A running robot wears ordinary size 42 shoes. This part is the foot inside: it carries the ankle joint and spreads the load over the sole. Datum: the point where the ankle's pitch and roll axes cross; y points back.

- Shoe bed: 42 mm below the datum, 60 mm wide at the heel and 76 mm at the ball.
- Roll axis along y: two flanged bushes, 12 mm outside and 9 mm long, whose flanges bear on faces at y ±19. A shoulder screw with a 16 mm head enters each from outside.
- The shin's fork has cheeks 38 mm apart inside. The foot rolls 25 degrees each way between them.
- Two push rods work a 14 mm cross shaft at y 50, level with the datum. It is pressed in.
- A plastic toe form is screwed on from below with M4 screws at (±19, −70) and (0, −120).
- Worst load: 1.5 kN under the ball of the foot, 108 mm ahead.
- 100 a year, in wet shoes.

The load enters 108 mm ahead of the joint, so the foot is a beam with a flat sole. I mill it in one piece from 7075-T6: a 6 mm plate, 201 mm long and up to 60 wide, with a 24 mm wide spine and three lugs.

The weakest section is the spine between the bush lugs, 17 mm high under the ankle's cross. Without help from the plate it sees 1,520 × 89 / 1,156 mm³ = 117 MPa. Ahead of the lugs the rib falls to 3 mm above the plate at the ball, as the moment does.

The lugs are also 24 mm wide. At 25 degrees of roll their top corners reach 16.4 mm from the middle, inside the fork's 19.

A 17 mm hole through the heel lug lets the rear shoulder screw and its key pass. It crosses the cross shaft's bore, so the shaft goes in afterwards. The M4 screws are countersunk, which keeps the underside flat on the shoe bed.

The model, in build123d:

```python
"""Foot plate."""

import math
from dataclasses import dataclass
from build123d import *

LEAD_IN = 0.5
PITCH = {2: 0.4, 2.5: 0.45, 3: 0.5, 4: 0.7, 5: 0.8, 6: 1, 8: 1.25}
CLEARANCE = {2: 2.4, 2.5: 2.9, 3: 3.4, 4: 4.5, 5: 5.5, 6: 6.6, 8: 9}
HEAD = {2: 3.8, 2.5: 4.5, 3: 5.5, 4: 7, 5: 8.5, 6: 10, 8: 13}
SINK_UNDER = 0.15  # a countersunk head lies so far under its face
X, Y, Z = Vector(1, 0, 0), Vector(0, 1, 0), Vector(0, 0, 1)
CUT = Mode.SUBTRACT


def spot(origin, z_dir, x_dir=None):
    return Plane(origin, x_dir=x_dir, z_dir=z_dir).location


def across(x):
    """Side view at x: sketch in (y, z), extrude toward +x."""
    return Plane.YZ.offset(x)


def level(z):
    return Plane.XY.offset(z)


def closed(plane, corners):
    """A face through corners, each given as one point, two points of a chamfer or three of an arc."""
    edges = []
    for here, onward in zip(corners, corners[1:] + corners[:1]):
        if len(here) > 1:
            edges.append(Edge.make_three_point_arc(*here) if len(here) == 3 else Edge.make_line(*here))
        if (onward[0] - here[-1]).length > 1e-6:
            edges.append(Edge.make_line(here[-1], onward[0]))
    face = Face(Wire(edges))
    return plane * (face if face.normal_at().Z > 0 else -face)


def outline(plane, points, chamfers=False):
    """A polygon of (u, v) or (u, v, size); size is the corner's radius, or its chamfer."""
    corners = []
    for before, point, after in zip(points[-1:] + points[:-1], points, points[1:] + points[:1]):
        at, size = Vector(*point[:2]), point[2] if len(point) > 2 else 0
        back, on = ((Vector(*p[:2]) - at).normalized() for p in (before, after))
        half = math.radians(back.get_angle(on)) / 2
        if not size:
            corners.append([at])
        elif chamfers:
            corners.append([at + back * size, at + on * size])
        else:
            crown = at + (back + on).normalized() * (size / math.sin(half) - size)
            corners.append([at + back * (size / math.tan(half)), crown, at + on * (size / math.tan(half))])
    return closed(plane, corners)


def belt(plane, circles):
    """The outline that a belt takes anticlockwise round circles (u, v, r); a negative r is a hollow."""
    normals = []
    for (u, v, r), (u2, v2, r2) in zip(circles, circles[1:] + circles[:1]):
        normals.append(math.atan2(v2 - v, u2 - u) - math.acos((r - r2) / math.hypot(u2 - u, v2 - v)))
    corners = []
    for (u, v, r), first, last in zip(circles, normals[-1:] + normals[:-1], normals):
        sweep = (last - first) % math.tau if r > 0 else -((first - last) % math.tau)
        turns = (first, first + sweep / 2, last) if r else (first,)
        corners.append([Vector(u + r * math.cos(t), v + r * math.sin(t)) for t in turns])
    return closed(plane, corners)


def oblong(plane, u0, u1, v0, v1, r=0):
    return outline(plane, [(u0, v0, r), (u1, v0, r), (u1, v1, r), (u0, v1, r)])


def half_section(points, plane=Plane.XZ):
    """Half the section of a turned shape, from (diameter, z) or (diameter, z, chamfer)."""
    return outline(plane, [(p[0] / 2, *p[1:]) for p in points], chamfers=True)


def cut_turned(spots, points):
    """Cuts the turned shape at every spot."""
    with Locations(*spots):
        add(Solid.revolve(half_section(points), 360, Axis.Z), mode=CUT)


def bore(spots, d, depth, lead_in=0):
    mouth = [(d + 2 * lead_in, 0), (d, -lead_in)] if lead_in else [(d, 0)]
    cut_turned(spots, [(0, 0), *mouth, (d, -depth), (0, -depth)])


@dataclass(frozen=True)
class Screws:
    """Like screws. A spot lies under the head, with the shank along its -z; grip is what the screw passes before its thread."""

    kind: str
    d: float
    length: int
    grip: float
    spots: list

    @property
    def name(self):
        return f"{self.kind} M{self.d}x{self.length}"

    def threads(self, depth):
        """The tapped holes of a bought part that takes these screws."""
        ends = lambda at: [tuple((at * Pos(0, 0, -z)).position) for z in (self.grip, self.grip + depth)]
        return [{"male": False, "d": self.d, "pitch": PITCH[self.d], "from": ends(at)[0], "to": ends(at)[1]} for at in self.spots]


def pass_holes(screws, counterbore=0):
    d, head = CLEARANCE[screws.d], HEAD[screws.d] + 1
    if screws.kind == "Sunk screw":
        head = 2.24 * screws.d
        mouth = [(0, 1), (head + 2, 1), (d, (d - head) / 2)]
    else:
        mouth = [(0, counterbore), (head, counterbore), (head, 0), (d, 0)] if counterbore else [(0, 0), (d, 0)]
    cut_turned(screws.spots, [*mouth, (d, -screws.grip), (0, -screws.grip)])


FORK_X = (19, 28)
ANKLE_CRANK = 50
BUSH = (10, 12, 9, 18)  # bore, outside, length, flange
INSOLE, FOOT_PLATE_T, SPINE_Z, LUG_X, HEEL_SHAFT_D = -42, 6, -25, 12, 14
FOOTPRINT = [(0, 44, 23), (0, -104, 30)]
RIB_END = (-108, 3)  # y and height at which the rib of the forefoot ends, under the ball of the foot
FORM_SCREWS = Screws("Sunk screw", 4, 12, FOOT_PLATE_T - SINK_UNDER, [spot((x, y, INSOLE + SINK_UNDER), -Z) for x, y in ((-19, -70), (19, -70), (0, -120))])

top, (near, far), (toe, rib) = INSOLE + FOOT_PLATE_T, FORK_X, RIB_END
with BuildPart() as foot:
    extrude(belt(level(INSOLE), FOOTPRINT), FOOT_PLATE_T)
    extrude(outline(across(-LUG_X), [(-near, INSOLE), (-near, 13, 2), (-far, 13, 2), (-far, -19, 8), (toe, top + rib), (toe, INSOLE)]), 2 * LUG_X)
    extrude(outline(across(-LUG_X), [(near, top), (ANKLE_CRANK + 12, top), (ANKLE_CRANK + 12, 13, 8), (ANKLE_CRANK - 11, 13, 3),
                                     (ANKLE_CRANK - 11, -20, 5.4), (far, -20, 5.4), (far, 13, 2), (near, 13, 2)]), 2 * LUG_X)
    extrude(oblong(across(-LUG_X), -near, near, top, SPINE_Z), 2 * LUG_X)
    bore([spot((0, -far, 0), -Y)], BUSH[1], 2 * far)
    bore([spot((0, 64, 0), Y)], 17, 28)  # way of the rear shoulder screw
    bore([spot((LUG_X, ANKLE_CRANK, 0), X)], HEEL_SHAFT_D, 2 * LUG_X, LEAD_IN)
    pass_holes(FORM_SCREWS)

result = foot.part
```
